We need the shaft that takes a belt's drive into the strain wave gear turning a robot's leg at the hip. Four a year.

Measure from the seat of the main bearing's inner ring, z = 0, plus toward the belt.
- Main bearing 10 x 19 x 5 mm, from 0 to 5. The cover's lip below it has a 16.5 mm bore.
- Pulley: bore 10 mm with a 3 mm keyway, standing on that inner ring, its outer face at 19. An M4 screw with a 12 mm washer holds it.
- Wave generator: bore 11 mm with a 4 mm keyway, from -19 to -2.5. It goes on from below and must not shift either way.
- Tail bearing 6 x 13 x 5 mm, from -34 to -29. Its outer ring slides.

The shaft carries 1.4 N m in bursts and turns 5,300 rpm, in a greased, closed housing.

Torque enters at one key and leaves at another, and no teeth or rollers run on the shaft itself. It needs no hardening: 1.4 N m gives 7 MPa in a plain 10 mm section. I turn it from stainless 303, which cuts cleanly and needs no coat on its fits.

Below a 14 mm collar the diameters fall toward the tail, so the wave generator and the tail bearing slide on from that end. The collar stops the wave generator at -2.5, and a circlip in a 10.5 mm groove holds it from below. Under the main bearing the shaft is 12 mm, which touches only the inner ring.

The top ends at 18.7, 0.3 mm short of the pulley's face. The M4 screw therefore clamps pulley, inner ring and shoulder together. The pulley's key sees 1.4/0.005 = 280 N, or 33 MPa over 7 x 1.2 mm. Both bearing journals are 0.004 mm over size, a light press that leaves these fast bearings their play.

The part in build123d (millimetres):

```python
"""Input shaft. Of the yaw gear."""

import math
from build123d import *

BREAK = 0.5  # lead-in chamfer
SLIP = 0.02
PITCH = {3: 0.5, 4: 0.7, 5: 0.8, 6: 1.0}
KEYS = {3: (10, 1.8, 1.4), 4: (12, 2.5, 1.8)}  # DIN 6885 A, by width: length, depth in the shaft, depth in the hub
CIRCLIP_GROOVE = {11: 10.5}
CIRCLIP_SLOT = 1.1
CIRCLIP_COLLAR = 1.5
BEARINGS = {
    "Output bearing": (50, 66, 8),  # crossed rollers
    "Yaw bearing": (50, 80, 13),  # crossed rollers
    "Pitch bearing": (40, 52, 7),  # 6808
    "Fork bearing": (30, 42, 7),  # 6806
    "Input bearing": (10, 19, 5),  # 6800-2RZ C3, whose seals don't rub
    "Tail bearing": (6, 13, 5),  # 686 C3, shielded
    "Pitch tail bearing": (4, 13, 5),  # 624 C3, shielded
}
SMALL_GRIP = (0.004, 0.005)  # interference of k5 on the shaft and of K6 in the housing, which leave the fast bearings their play
LARGE_GRIP = (0.01, 0.02)  # of m5 and of N7
FITS = {kind: (d + grip[0], outside - grip[1], width) for kind, (d, outside, width) in BEARINGS.items() for grip in [SMALL_GRIP if d <= 10 else LARGE_GRIP]}
WAVE = dict(pilot_d=67, cup_d=62, cup_l=24, boss_d=40, boss_bore=20, cam_hub=26, cam_bore=11, cam_key=4)
CAM_HUB_L = 7
RING_T = 10
RING_TOP = -2
RING_SEAT = RING_TOP - RING_T
CUP_FOOT = RING_SEAT - WAVE["cup_l"]
COVER_LIP_T = 1
YAW_TAIL = CUP_FOOT + 2
PULLEY_Z = 7
PULLEY_W = 12
PULLEY_KEY = 3


def tan(degrees):
    return math.tan(math.radians(degrees))


def frame(origin, z, x):
    return Location(Plane(origin, x_dir=x, z_dir=z))


def corners(points):
    """An outline of (diameter, z) or (diameter, z, chamfer) as plain (radius, z) points."""
    ring, out = [Vector(p[0] / 2, p[1]) for p in points], []
    for k, here in enumerate(ring):
        size = points[k][2] if len(points[k]) > 2 else 0
        near = (ring[k - 1], ring[(k + 1) % len(ring)])
        out += [here + (other - here).normalized() * size for other in near] if size else [here]
    return [(p.X, p.Y) for p in out]


def section(points):
    """Half section of a round piece about z."""
    return Face(Wire.make_polygon([(r, 0, z) for r, z in corners(points)]))


def bore(places, steps):
    """Takes a round room with the given half section out of the piece at each place."""
    room = Solid.revolve(section([(0, steps[0][1]), *steps, *([(0, steps[-1][1])] if steps[-1][0] else [])]), 360, Axis.Z)
    add([room.moved(place) for place in places], mode=Mode.SUBTRACT)


def drilled(d, depth):
    return [(d, -depth), (0, -depth - d / 2 / tan(59))]


def tapped(places, size, depth):
    """Blind thread, with the core hole running on under it."""
    core = size - PITCH[size]
    bore(places, [(size, 0), (size, -depth), (core, -depth), *drilled(core, depth + 1.6 * PITCH[size])])


def radial(r, z):
    """A face that looks along -x, at radius r."""
    return frame((-r, 0, z), (-1, 0, 0), (0, 0, 1))


def key_outline(width):
    with BuildSketch(mode=Mode.PRIVATE) as outline:
        SlotOverall(KEYS[width][0], width)
    return outline.sketch


def layer(sketch, z0, z1, mode=Mode.ADD, face=Location()):
    """Extrudes a sketch between two heights over a face."""
    extrude(sketch.moved(face * Pos(0, 0, z0)), z1 - z0, dir=Plane(face).z_dir, mode=mode)


TAIL_D, TAIL_PRESS, TAIL_W = FITS["Tail bearing"]
INPUT_JOURNAL, INPUT_SEAT, INPUT_W = FITS["Input bearing"]
INPUT_D = BEARINGS["Input bearing"][0]
SHAFT_TOP = PULLEY_Z + PULLEY_W - 0.3  # short of the pulley's face, so that the end screw clamps it
CAM_Z = (RING_SEAT - CAM_HUB_L, RING_TOP - 0.5)  # ends of the wave generator on its shaft
CAM_SEAT_D, CAM_SHOULDER_D, CAM_SEAT_END = WAVE["cam_bore"] - SLIP, 14, CAM_Z[0] - CIRCLIP_SLOT - CIRCLIP_COLLAR
CAM_GROOVE = (CIRCLIP_GROOVE[WAVE["cam_bore"]], CAM_Z[0] - CIRCLIP_SLOT, CAM_Z[0])  # diameter and both ends
KEYSEATS = [(width, radial(d / 2 - KEYS[width][1], z))  # for the pulley and for the cam: the key's width, and the floor of its seat
            for width, d, z in ((PULLEY_KEY, INPUT_D, PULLEY_Z + KEYS[PULLEY_KEY][0] / 2), (WAVE["cam_key"], WAVE["cam_bore"], sum(CAM_Z) / 2))]


def shaft_head(head):
    """An input shaft from the shoulder under its bearing to the pulley."""
    return [(12, head), (INPUT_JOURNAL, head), (INPUT_JOURNAL, head + INPUT_W - 0.3), (INPUT_D - SLIP, head + INPUT_W), (INPUT_D - SLIP, SHAFT_TOP, BREAK), (0, SHAFT_TOP)]


INPUT_SHAFT = [(0, YAW_TAIL), (TAIL_D, YAW_TAIL, BREAK), (TAIL_D, YAW_TAIL + TAIL_W), (7.5, YAW_TAIL + TAIL_W), (7.5, CAM_SEAT_END), (CAM_SEAT_D, CAM_SEAT_END, 0.3),
               (CAM_SEAT_D, CAM_Z[1]), (CAM_SHOULDER_D, CAM_Z[1]), (CAM_SHOULDER_D, -COVER_LIP_T), (12, -COVER_LIP_T), *shaft_head(0)]


def input_shaft(outline, keyseats):
    revolve(section(outline), Axis.Z)
    for width, floor in keyseats:
        layer(key_outline(width), 0, width, Mode.SUBTRACT, floor)
    tapped([Pos(0, 0, SHAFT_TOP)], 4, 10.5)


d, low, high = CAM_GROOVE
with BuildPart() as shaft:
    input_shaft(INPUT_SHAFT, KEYSEATS)
    revolve(section([(d, low), (CAM_SHOULDER_D, low), (CAM_SHOULDER_D, high), (d, high)]), Axis.Z, mode=Mode.SUBTRACT)

result = shaft.part
```
